Two of these connect the wrist end of a robot hand to its gripper end, one on each side of two drive drums.

- Datum: the hand's axis; x sideways, z up to the wrist joint at 0.
- Drums: 46 mm in diameter, z −37.5 to −78. Their plugs stick out along y.
- Upper neighbour: a ring with flat sides at x = ±26, z −43 to −31.5. Each side has M2.5 threads at y/z 0/−34.5 and ±6.5/−40, and two 3 mm dowels, 3 mm proud, at ±6/−34.5.
- A bracket turns above z = −30.
- Lower neighbour: a plate against z = −78, with M2.5 screws coming up at x = ±28.5, y = ±6.
- Load: the wrist's peak of 10 N m about x, shared by two plates.
- 240 a year.

Each plate carries 5 N m edgewise between ring and gripper. Screws in clearance holes would slip under that, so the dowels take it: 5 / 0.012 = 417 N each. On 3 x 3 mm of contact this is 46 MPa, which 6061-T6 bears easily.

A plain bar 5 mm thick and 20 mm wide is enough. At its weakest section, through the two lower screw holes, it bends at about 24 MPa. The thickness is really set by the lower end, where M2.5 threads 6 mm deep run up inside it, with more than 1 mm of wall on each side.

The plate reaches from z = −78 to −31.5, flush with the ring and clear of the bracket. Standing at x = 26, it leaves 3 mm beside the drums.

It is milled from both sides. The dowel holes are reamed 0.03 mm over, so the plate can be pulled off for service while the pins stay in the ring. The end threads are cut in a jig.

The model, in CadQuery:

```python
"""Hand side plate."""

import cadquery as cq

THREAD = 2.5
PITCH = 0.45  # ISO 261, coarse
CLEAR = 2.9  # ISO 273, medium
DOWEL, DOWEL_PROUD = 3, 3  # ISO 2338, m6
PIN_PLAY = 0.03  # reamed over a pin that locates
CHIP_ROOM = 0.6  # a blind hole is drilled this much deeper than its pin needs

NOSE = 6  # of the hand actuator
J7_SHOULDER, GRIP_SHOULDER = -37.5, -78
RING_TOP = J7_SHOULDER + NOSE
SIDE_X, SIDE_WIDE = (26, 31), 20
SIDE_SPOTS = [(0, -34.5), (-6.5, -40), (6.5, -40)]
RING_DOWELS = [(y, SIDE_SPOTS[0][1]) for y in (-6, 6)]
BRIDGE_SPOTS = [(sum(SIDE_X) / 2, y) for y in (-6, 6)]
DOWEL_DEPTH = DOWEL_PROUD + 0.2
THREAD_DEPTH = 6

plate = (
    cq.Workplane("XY", origin=(SIDE_X[0], 0, GRIP_SHOULDER))
    .box(SIDE_X[1] - SIDE_X[0], SIDE_WIDE, RING_TOP - GRIP_SHOULDER, centered=(False, True, False))
)

# side screws and sliding dowel holes, from the inner face
inner = cq.Workplane("YZ", origin=(SIDE_X[0], 0, 0))
screws = inner.pushPoints(SIDE_SPOTS).circle(CLEAR / 2).extrude(SIDE_X[1] - SIDE_X[0])
dowels = inner.pushPoints(RING_DOWELS).circle((DOWEL + PIN_PLAY) / 2).extrude(DOWEL_DEPTH)
dowel_drills = (
    inner.pushPoints(RING_DOWELS)
    .circle((DOWEL + PIN_PLAY) / 2 - 0.1)
    .extrude(DOWEL_DEPTH + CHIP_ROOM)
)

# blind threads, from the lower end
end = cq.Workplane("XY", origin=(0, 0, GRIP_SHOULDER))
threads = end.pushPoints(BRIDGE_SPOTS).circle(THREAD / 2).extrude(THREAD_DEPTH)
thread_drills = (
    end.pushPoints(BRIDGE_SPOTS)
    .circle((THREAD - PITCH) / 2)
    .extrude(THREAD_DEPTH + 2 * PITCH)
)

result = plate.cut(screws).cut(dowels).cut(dowel_drills).cut(threads).cut(thread_drills)
```
